This is the fixed part of a drone's spray head: it sits on two 8 mm rails, 17 mm to either side of the vertical pan axis, and carries the turning head below. From the pan axis at rail height, a 12 x 21 x 7 mm bearing has its top at -3.3 mm, and a servo of 34 x 20 x 20 mm stands above it from -3 to +17 mm, reaching 10 mm ahead and 24 mm behind, with two plugs at its rear, each 5 mm wide and 9 mm high, centred at y = ±2.8 and +3 mm; the servo is screwed to a cover, which closes the top with M2 screws at x = -27, y = ±8.5 and x = 12.5, y = ±6.5. The hub below has its top face at -11.8 mm, with an arc slot 3.6 mm wide and 2.5 mm deep at 11 mm radius, its middle on the left (y = +11) with the head straight ahead, that must stop the pan against the servo's 2 N·m, while the jet pushes with 20 N, 70 mm below the rails; 100 a year.

Bearing and servo shaft must line up, and the rails run close beside them, so one block of 6061 holds all three. Servo pocket and bearing seat are milled from above in one set-up, which keeps the two in line. The servo has 0.2 mm of play a side in its pocket, so the hub must centre its shaft before the cover's screws are tightened.

The jet loads the bearing with 20 N × 63 mm = 1.3 N·m. The outer ring is a light press fit and lies on a lip 1.2 mm thick, so the head's weight pulls it onto metal; the press fit holds it when a jet aimed down lifts the head. The pocket's floor is level with the bearing's top, 0.3 mm under the servo, so the servo never presses on the bearing.

Two ears, 24 mm long, take the rails in 8.1 mm bores, each with an M3 set screw from above. A slot through the rear wall passes the plugs.

The stop is a 3 mm peg, milled in one with the underside. Against it, 2 N·m at 11 mm radius is 182 N, or 26 MPa of shear. Bending governs: the slot bears on the peg 1.4 mm from its root on average, and 182 N × 1.4 mm over 2.65 mm³ is 96 MPa, about a third of the 276 MPa at which 6061-T6 yields.

The part in FreeCAD (millimetres):

```python
"""Head base. x and y are from the pan axis, x ahead and y left; rail height is at z = 319."""

import math
import FreeCAD as App
import Part
from FreeCAD import Vector

SIDES = [-1, 1]
COARSE = {2: 0.4, 3: 0.5, 4: 0.7, 5: 0.8}
BOND, LEAD_IN, PRESS, POCKET_R = 0.1, 0.4, 0.01, 3.2  # play of a rail in its bore, across; chamfer at a seat's mouth; grip on a bearing; corners of milled pockets
FLOAT = 0.3  # gap between servo and bearing, so that neither presses on the other
RAIL_Y = 17
RAIL_Z = 319
RAIL_D = 8
HORN_Z = 313
SERVO = (34, 20, 20)
SERVO_NOSE = 10
HORN_H = 3
SERVO_PLUG = (10, 5, 9)
SERVO_PLUG_Y = 2.8
PAN_BEARING = (12, 21, 7)
STOP_PEG = (3, 2.5)
STOP_PEG_R = 11
BASE_XS, BASE_HALF, BASE_Z, EAR_XS, EAR_HALF, EAR_TOP = (-30, 15), 12.5, 313, (-17, 7), 23, 327
BOSS_ZS, BOSS_DS = (307.5, 309.5), (26, 30)
BASE_TOP = HORN_Z + HORN_H + SERVO[2]
BEARING_TOP = HORN_Z + HORN_H - FLOAT
BEARING_Z = BEARING_TOP - PAN_BEARING[2]
CAP_SCREWS = [(x, s * y) for x, y in ((-27, 8.5), (12.5, 6.5)) for s in SIDES]


def tan(a):
    return math.tan(math.radians(a))


UP = Vector(0, 0, 1)
DOWN = Vector(0, 0, -1)
BACK = Vector(-1, 0, 0)


def rod(at, way, d, length):
    return Part.makeCylinder(d / 2, length, Vector(*at), way)


def brick(xs, ys, zs):
    return Part.makeBox(xs[1] - xs[0], ys[1] - ys[0], zs[1] - zs[0], Vector(xs[0], ys[0], zs[0]))


def rounded_brick(xs, ys, zs, r):
    """A brick with its upright edges rounded."""
    block = brick(xs, ys, zs)
    return block.makeFillet(r, [e for e in block.Edges if e.BoundBox.ZLength > 1])


def tapped(at, along, size, thread):
    """What a blind tapped hole takes away: the thread at its major diameter, the drill with its point."""
    pitch = COARSE[size]
    d, depth = round((size - pitch) * 20) / 20, thread + 3 * pitch
    point = Part.makeCone(d / 2, 0, d / 2 / tan(59), Vector(*at) + along * depth, along)
    return [rod(at, along, size, thread), rod(at, along, d, depth), point]


def lead_in(at, way, d):
    """The chamfer at the mouth of a bore that runs that way."""
    return Part.makeCone(d / 2 + LEAD_IN, d / 2 - LEAD_IN, 2 * LEAD_IN, Vector(*at), way)


SERVO_MID = SERVO_NOSE - SERVO[0] / 2
SERVO_POCKET, SERVO_ROOM = (SERVO[0] + 0.4, SERVO[1] + 0.4, POCKET_R), SERVO[2] + FLOAT
BASE_STEPS = [(PAN_BEARING[1] + 1.4, BEARING_TOP), (PAN_BEARING[1] - PRESS, BEARING_Z), (PAN_BEARING[1] - 2.5, BOSS_ZS[0])]
PLUG_WAY = 2 * SERVO_PLUG_Y + SERVO_PLUG[1] + 1
RAIL_SET_X = sum(EAR_XS) / 2
HEAD_BASE_HOLES = [tool for x, y in CAP_SCREWS for tool in tapped((x, y, BASE_TOP), DOWN, 2, 5)]
HEAD_BASE_HOLES += [rod((RAIL_SET_X, s * RAIL_Y, EAR_TOP), DOWN, 3, EAR_TOP - RAIL_Z - 3) for s in SIDES]
HEAD_BASE_HOLES += [rod((EAR_XS[1] + 2, s * RAIL_Y, RAIL_Z), BACK, RAIL_D + BOND, EAR_XS[1] - EAR_XS[0] + 4) for s in SIDES]

base = rounded_brick(BASE_XS, (-BASE_HALF, BASE_HALF), (BASE_Z, BASE_TOP), 4.5)

ears = rounded_brick(BASE_XS, (-BASE_HALF, BASE_HALF), (BASE_Z, EAR_TOP), 4.5)
ears = ears.fuse(brick(EAR_XS, (-EAR_HALF, EAR_HALF), (BASE_Z, EAR_TOP))).removeSplitter()
corners = [e for e in ears.Edges
           if e.BoundBox.ZLength > 1
           and abs(abs(e.CenterOfMass.y) - BASE_HALF) < 0.1
           and min(abs(e.CenterOfMass.x - x) for x in EAR_XS) < 0.1]
ears = ears.makeFillet(POCKET_R, corners)
base = base.fuse(ears).removeSplitter()

bosses = [rod((0, 0, z), UP, d, BASE_Z + 1.5 - z) for z, d in zip(BOSS_ZS, BOSS_DS)]
base = base.fuse(bosses + [rod((0, STOP_PEG_R, BOSS_ZS[0]), DOWN, *STOP_PEG)]).removeSplitter()

length, width, corner_r = SERVO_POCKET
pocket = rounded_brick((SERVO_MID - length / 2, SERVO_MID + length / 2), (-width / 2, width / 2), (BASE_TOP - SERVO_ROOM, BASE_TOP), corner_r)
base = base.cut(pocket)
base = base.cut(brick((BASE_XS[0], SERVO_MID), (-PLUG_WAY / 2, PLUG_WAY / 2), (BEARING_TOP, BASE_TOP)))
for d, z in BASE_STEPS:
    base = base.cut(rod((0, 0, z), UP, d, BASE_TOP - z))
base = base.cut(lead_in((0, 0, BEARING_TOP), DOWN, BASE_STEPS[1][0]))
base = base.cut(HEAD_BASE_HOLES)

result = base.removeSplitter()
Part.show(result)
```
